The first link of a SCARA robot: it turns on the shoulder gear and carries the elbow gear. Datum: shoulder axis on the top face, x to the elbow, mm.

- Shoulder gear below: output 82 dia, face z −39.5, eight M5 on 73, 4 mm dowel at 0°; its flange is 110 dia. The base ends at z −71
- Elbow gear above, at x 200: output 67 dia, face z −3, eight M4 on 60, 4 mm dowel at 0°. The outer arm turns 1 mm above the top
- Shoulder stop below: tang 20 x 30 at x 75 to 95, top z −14, M5 from above at x 88; its neck bends 8 mm sideways
- Elbow stop pins at x 129, y ±21: root 15 dia from z −16 to −42, 13 dia above, bending 3 mm; M5 from below
- Both screw rooms covered
- Zero marks to meet the base's, on the −y side of the shoulder, and the outer arm's, on the +y side of the elbow
- Tilt 215 N m at the shoulder, 112 at the elbow
- 200 a year

Two gear seats 200 mm apart must stay parallel, and the beam between them must be stiff. Milled 6061 plate does both: the top face is cut with the elbow's seat, and the arm lies on that face while the shoulder's is cut. Each seat is cut in the same set-up as its dowel hole.

The shoulder hub is 164 mm across and the elbow 140, with an 88 mm waist. Each gear is held by a 10 mm web, with a well for its screws on the far side. A skirt comes down to z −70, 1 mm above the base, and hides the gear. The underside rises at 7.5° toward the elbow, since bending falls off that way and mass there costs acceleration.

The stops need room to bend. A pocket 42 × 68 mm under a 38 mm roof surrounds the block's neck, while the roof holds its tang. The pins stand in 20 mm wells, 3.5 mm clear all round, with their roots in solid metal below.

Round seats under the covers take M3 screws.

The model, in build123d:

```python
"""Inner arm."""

import math
from collections import namedtuple
from functools import cache
from build123d import *

INNER_LINK = 200
LEAD_IN = 0.5
PITCH = {3: 0.5, 4: 0.7, 5: 0.8, 6: 1, 8: 1.25}
CLEARANCE = {3: 3.4, 4: 4.5, 5: 5.5, 6: 6.6, 10: 11}
DRILL_POINT = 140
DOWEL_TIGHT = 3.98
BASE_TOP = 288
TICK_W = 1.5
TICK_DEPTH = 0.5
MARK_L = 5  # length of the zero marks
Gear = namedtuple("Gear", "flange_d flange_t spline_t body_d length pilot_d pcd screw count teeth_d cup_l out_d out_pcd out_screw")
J1_GEAR = Gear(110, 23, 8, 94, 31.5, 70, 102, 4, 10, 63.5, 16, 82, 73, 5)  # flat size 25 with the large bearing: 27 N m, 69 peak, 258 N m of tilt
J2_GEAR = Gear(90, 19, 7, 77, 27, 56, 84, 3, 8, 51, 12, 67, 60, 4)  # flat size 20 with the large bearing: 17 N m, 39 peak, 187 N m of tilt
OUT_SCREWS = 8
OUT_SUNK = 3
HEAD_SEAT_D = 9.5
ARM_TOP, HUB_R, ELBOW_R, HUB_H, SKIRT_R, SKIRT_H = 359, 82, 70, 62, 71, 70
WAIST_HALF, WAIST_R = 44, 90
SLOPE_X, SLOPE = 50, 7.5
HUB_ROOM_D, HUB_WELL_D, HUB_WEB, ELBOW_ROOM_D, ELBOW_WEB = 132, 136, 10, 112, 10
J1_FACE = BASE_TOP + J1_GEAR.length - ARM_TOP
BEAM_POCKET_X, BEAM_POCKET, BEAM_ROOF, POCKET_R = 94, (42, 68), 38, 9
STOP_SCREW_AT, TOP_HOLE_AT, TOP_HOLE_D = (88, 0), (118, 0), 8
STOP_SCREW_SUNK, TOP_THREAD_L = 6, 12
COVER_PCD = 146
ELBOW_COVER_D, ELBOW_COVER_Z, ELBOW_COVER_PCD = 128, -31, 120
STOP_X = (75, 85)
TANG = (20, 30)
TANG_R = 6.5
TANG_TOP = -14
PIN_X = 129
PIN_Y = 21
PIN_WELL_D = 20
PIN_WELL = 16
PIN_ROOT_D = 15
PIN_ROOT_L = 26
PIN_FLOOR_T = 4
UP = (Align.CENTER, Align.CENTER, Align.MIN)
FLIP = Rot(180, 0, 0)


def tan(degrees):
    return math.tan(math.radians(degrees))


def polar(r, degrees):
    return r * math.cos(math.radians(degrees)), r * math.sin(math.radians(degrees))


def ring_of(pcd, count, start=0):
    return [polar(pcd / 2, start + 360 * k / count) for k in range(count)]


def at(z, points=((0, 0),), up=True):
    """Places on the level z whose own z points out of the work."""
    return [Pos(x, y, z) * (Location() if up else FLIP) for x, y in points]


def chamfered(profile):
    """A profile of (diameter, z) or (diameter, z, chamfer), with its chamfers drawn."""
    points = []
    for k, (d, z, *size) in enumerate(profile):
        for other in (profile[k - 1], profile[(k + 1) % len(profile)]) if size else ():
            way = Vector((other[0] - d) / 2, other[1] - z).normalized() * size[0]
            points.append((d + 2 * way.X, z + way.Y))
        if not size:
            points.append((d, z))
    return points


def turned(profile):
    with BuildPart() as p:
        with BuildSketch(Plane.XZ):
            Polygon(*[(d / 2, z) for d, z in chamfered(profile)], align=None)
        revolve(axis=Axis.Z)
    return p.part


def drill_depth(d, depth):
    return depth + 3 * PITCH[d]


def bore(d, depth, lead_in=0):
    """A flat-bottomed hole, down from each place."""
    mouth = [(d + 2 * lead_in, 0), (d, -lead_in)] if lead_in else [(d, 0)]
    add(turned([(0, 0), *mouth, (d, -depth), (0, -depth)]), mode=Mode.SUBTRACT)


def drilled(d, depth):
    add(turned([(0, 0), (d, 0), (d, -depth), (0, -depth - d / 2 / tan(DRILL_POINT / 2))]), mode=Mode.SUBTRACT)


def tapped(d, depth):
    """A blind thread, with its deeper core hole."""
    drilled(d - PITCH[d], drill_depth(d, depth))
    bore(d, depth)


def rod(d, z0, z1, mode=Mode.ADD):
    with Locations((0, 0, min(z0, z1))):
        Cylinder(d / 2, abs(z1 - z0), align=UP, mode=mode)


def zero_mark(r, degrees, z):
    """A tick on a round face, from the level z upward."""
    with Locations((*mark_place(r, degrees), z)):
        Cylinder(TICK_W / 2, MARK_L, align=UP, mode=Mode.SUBTRACT)


def mark_place(r, degrees):
    return polar(r + TICK_W / 2 - TICK_DEPTH, degrees)


def output_screws(g):
    return ring_of(g.out_pcd, OUT_SCREWS, 180 / OUT_SCREWS)


def output_dowel(g):
    return ring_of(g.out_pcd, 1)


STOP_PINS = [(PIN_X, side * PIN_Y) for side in (-1, 1)]
PIN_END = -PIN_WELL - PIN_ROOT_L


def on_elbow(points):
    return [(INNER_LINK + x, y) for x, y in points]


def arm_outline():
    with BuildSketch() as s:
        Circle(HUB_R)
        with Locations((INNER_LINK, 0)):
            Circle(ELBOW_R)
        Rectangle(INNER_LINK, 2 * WAIST_HALF, align=(Align.MIN, Align.CENTER))
        fillet([v for v in s.vertices() if abs(abs(v.Y) - WAIST_HALF) < 0.01], WAIST_R)
    return s.sketch


def tang_outline(play=0.0):
    """The socket of the stop block's tang; its back lies at x 75."""
    with BuildSketch() as s:
        with Locations((STOP_X[0] + TANG[0] / 2, 0)):
            RectangleRounded(TANG[0] - play, TANG[1] - play, TANG_R)
    return s.sketch


def beam_pocket():
    with BuildSketch() as s:
        with Locations((BEAM_POCKET_X, 0)):
            RectangleRounded(*BEAM_POCKET, POCKET_R)
    return s.sketch


@cache
def make_inner_arm():
    with BuildPart() as p:
        extrude(arm_outline(), amount=-HUB_H)
        split(bisect_by=Plane((SLOPE_X, 0, -HUB_H), z_dir=(-tan(SLOPE), 0, 1)))
        rod(2 * SKIRT_R, -SKIRT_H, -HUB_H / 2)
        # shoulder: the drive's room below, the screws' well above
        rod(HUB_ROOM_D, -SKIRT_H, J1_FACE - OUT_SUNK, Mode.SUBTRACT)
        with Locations(at(J1_FACE - OUT_SUNK, up=False)):
            bore(J1_GEAR.out_d, OUT_SUNK, LEAD_IN)
        with Locations(at(0)):
            bore(HUB_WELL_D, -J1_FACE - HUB_WEB)
        with Locations(at(0, output_screws(J1_GEAR))):
            bore(CLEARANCE[J1_GEAR.out_screw], -J1_FACE)
        with Locations(at(0, output_dowel(J1_GEAR))):
            bore(DOWEL_TIGHT, -J1_FACE)
        with Locations(at(0, ring_of(COVER_PCD, 4, 45))):
            tapped(3, 8)
        # beam: the room that the stop block bends in, the socket of its tang, and its screw
        extrude(beam_pocket().moved(Pos(0, 0, -BEAM_ROOF)), amount=-HUB_H, mode=Mode.SUBTRACT)
        extrude(tang_outline().moved(Pos(0, 0, TANG_TOP)), amount=-HUB_H, mode=Mode.SUBTRACT)
        with Locations(at(0, [STOP_SCREW_AT])):
            bore(HEAD_SEAT_D, STOP_SCREW_SUNK)
            bore(CLEARANCE[5], -TANG_TOP)
        with Locations(at(0, [TOP_HOLE_AT])):
            tapped(TOP_HOLE_D, TOP_THREAD_L)
        # stop pins: the wells that they bend in, their seats, and their screws from below
        with Locations(at(0, STOP_PINS)):
            bore(PIN_WELL_D, PIN_WELL)
            bore(CLEARANCE[5], HUB_H)
        with Locations(at(-PIN_WELL, STOP_PINS)):
            bore(PIN_ROOT_D, PIN_ROOT_L)
        with Locations(at(PIN_END - PIN_FLOOR_T, STOP_PINS)):
            bore(HEAD_SEAT_D, HUB_H)
        # elbow: the output's seat above, the screws' room below
        with Locations(at(0, on_elbow([(0, 0)]))):
            bore(J2_GEAR.out_d, OUT_SUNK, LEAD_IN)
        with Locations(at(-HUB_H, on_elbow([(0, 0)]), up=False)):
            bore(ELBOW_COVER_D, HUB_H + ELBOW_COVER_Z)
            bore(ELBOW_ROOM_D, HUB_H - OUT_SUNK - ELBOW_WEB)
        with Locations(at(0, on_elbow(output_screws(J2_GEAR)))):
            bore(CLEARANCE[J2_GEAR.out_screw], OUT_SUNK + ELBOW_WEB)
        with Locations(at(0, on_elbow(output_dowel(J2_GEAR)))):
            bore(DOWEL_TIGHT, OUT_SUNK + ELBOW_WEB)
        with Locations(at(ELBOW_COVER_Z, on_elbow(ring_of(ELBOW_COVER_PCD, 4, 45)), up=False)):
            tapped(3, 8)
        # zero marks, which line up with those of the base and the outer arm
        zero_mark(SKIRT_R, -90, -SKIRT_H)
        with BuildSketch():
            with Locations((INNER_LINK, ELBOW_R)):
                SlotCenterToCenter(2 * MARK_L, TICK_W, rotation=90)
        extrude(amount=-TICK_DEPTH, mode=Mode.SUBTRACT)
    return p.part


result = make_inner_arm()
```
